Below an operator's panel is a small desk of 4 mm aluminium sheet, and its right-hand edge is bare metal at wrist height. This part covers that edge. From the panel's front face the desk reaches 192 mm forward, where it turns down to 32 mm below its top; the bend's inner radius is 5 mm. Two 4.5 mm holes in the desk, 7 mm in from the edge, lie 30 and 155 mm from the panel. Forearms rest on it and resin-stained gloves touch it. The volume is 20 a year.

At 20 a year a mould would never pay, so the cap is printed in PA12 powder, which is tough and needs no supports.

It has two parts in one. A cheek 6 mm thick covers the sheet's end, from 2 to 193 mm in front of the panel. It stands 1 mm proud of the desk at top, bottom and front, so a wrist meets plastic before metal, and three of its corners, seen from the side, are rounded to 6 mm.

The fourth, at the lower front, is rounded to only 2.5 mm, because the sheet has a square corner there. With 6 mm, that corner would lie 5 mm forward of the rounding's centre and 5 mm below it, so 7.1 mm away, and 1.1 mm of bare metal would stick out past the plastic. With 2.5 mm it lies 2.1 mm from the centre, and the plastic covers it by 0.4 mm. A square top edge on the cheek's outer side would press into forearms, so the outer edge has a 2 mm radius all round, which the 2.5 mm corner still leaves room for.

Behind it a bar, 14 mm wide and 16 mm high, lies against the desk's underside. Its middle is 7 mm in, under the two holes, and it has 3.3 mm pilot holes, 13 mm deep, for 4.2 mm tapping screws from above. The bar stops 182 mm from the panel, just short of the bend's inner radius, so it seats flat.

The part in CadQuery (millimetres):

```python
"""Right desk cap.

x runs forward from the middle of the panel's depth, 80 mm behind its front face; y runs up from the desk's top, and z from the desk's right-hand edge inward.
"""

import cadquery as cq

PENDANT_D = 160
DESK_T = 4
DESK_CAP_SCREWS = (110, 235)
DESK_CAP_W = 14


def pad(x0, x1, y0, y1, z0, z1):
    return cq.Workplane("XY", origin=(x0, y0, z0)).box(x1 - x0, y1 - y0, z1 - z0, centered=False)


front, low = 270, -32
cap = (
    pad(PENDANT_D / 2 + 2, front + 3, low - 1, 1, -6, 0)
    .edges("|Z and (<X or >Y)")
    .fillet(6)
    .edges("|Z and >X and <Y")
    .fillet(2.5)  # covers the sheet's square corner
    .faces("<Z")
    .edges()
    .fillet(2)  # the outer edge, where forearms rest
    .union(pad(PENDANT_D / 2 + 10, front - 8, -20, -DESK_T, 0, DESK_CAP_W))
)
holes = (
    cq.Workplane("XZ", origin=(0, -DESK_T, DESK_CAP_W / 2))
    .pushPoints([(x, 0) for x in DESK_CAP_SCREWS])
    .circle(3.3 / 2)
    .extrude(13)
)

result = cap.cut(holes)
```
